One cap design has to close both openings of a drone's spray tank: the filler on top, opened by gloved hands at every refill, and the drain below.

The neck has an M112 x 3 external thread that starts 2 mm below its rim and ends 18 mm below it. A flange of 115 mm begins 23 mm below the rim. The seal is a flat rubber ring, 108.8 mm outside, 97 mm inside and 2 mm thick; it is to be squeezed to 1.7 mm and must stay in the cap when it comes off.

In the middle the filler's cap carries a vent valve made for a 16 mm hole. The drain's cap takes an M16 elbow through the same place, clamped by a nut on a wall of 3 mm.

Pressure is 0.1 bar at most, or 74 N. Chemicals, sun and wet gloves are normal. 600 caps a year.

Polypropylene resists the chemicals and moulds well. Plain grades turn brittle in the sun, so it must be a UV-stabilised one. The cap is moulded as a plain cup that pulls straight off its core, and the M112 x 3 thread is turned afterwards. For 600 a year that avoids an unscrewing core.

The ceiling is 3 mm thick, as the elbow needs, with a 16.2 mm hole that suits both vent and elbow. The skirt is about 117 mm across and the cap 22 mm high, so it ends well above the neck's flange. The thread is nearly 12 mm long, about four turns, with 6 mm of relief above it where the tool runs out.

The gasket's seat is 108.2 mm wide and 1.2 mm deep. The ring is 0.6 mm larger, so it stays in the cap by its own grip. Twenty-four ribs bring the outside to 122 mm and give wet gloves a hold.

The part in FreeCAD (millimetres):

```python
"""Tank cap."""

import math

import FreeCAD as App
import Part
from FreeCAD import Vector

DRAFT = 1
NECK_D = 112
CAP_D, CAP_SKIRT_D, CAP_H, CAP_WALL, CAP_RIBS, CAP_HOLE = 122, 117, 22, 3, 24, 16
GASKET_SEAT_D = 108.2
GASKET_SEAT_H = 1.2


def rib_profile(inset, z):
    """The outline of the rib on +x at height z, drawn in by inset on every side."""
    x1, x2 = CAP_D / 2 - 4 + inset, CAP_D / 2 - inset
    y = 2.6 / 2 - inset
    return Part.makePolygon([
        Vector(x1, -y, z),
        Vector(x2, -y, z),
        Vector(x2, y, z),
        Vector(x1, y, z),
        Vector(x1, -y, z),
    ])


def cap_body():
    """The cap before it is hollowed; its origin lies in the middle of the ceiling's underside, 1.7 mm from the neck's rim when the cap is shut."""
    bottom = CAP_WALL - CAP_H
    cap = Part.makeCone(CAP_SKIRT_D / 2 + 0.25, CAP_SKIRT_D / 2 - 0.25, CAP_H, Vector(0, 0, bottom))
    top_edge = [e for e in cap.Edges if e.CenterOfMass.z > CAP_WALL - 0.01]
    cap = cap.makeFillet(2, top_edge)

    rib_h = CAP_H - 3
    inset = rib_h * math.tan(math.radians(DRAFT))
    rib = Part.makeLoft([rib_profile(0, bottom), rib_profile(inset, bottom + rib_h)], True, True)
    ribs = [rib.rotated(Vector(0, 0, 0), Vector(0, 0, 1), i * 360 / CAP_RIBS) for i in range(CAP_RIBS)]
    cap = cap.multiFuse(ribs).removeSplitter()

    return cap.cut(Part.makeCylinder(CAP_HOLE / 2 + 0.1, CAP_H + 2, Vector(0, 0, bottom - 1)))


cap = cap_body()
cap = cap.cut(Part.makeCylinder(GASKET_SEAT_D / 2, CAP_H, Vector(0, 0, -CAP_H)))
cap = cap.cut(Part.makeCylinder(NECK_D / 2, CAP_H, Vector(0, 0, -GASKET_SEAT_H - CAP_H)))

result = cap.removeSplitter()
Part.show(result)
```
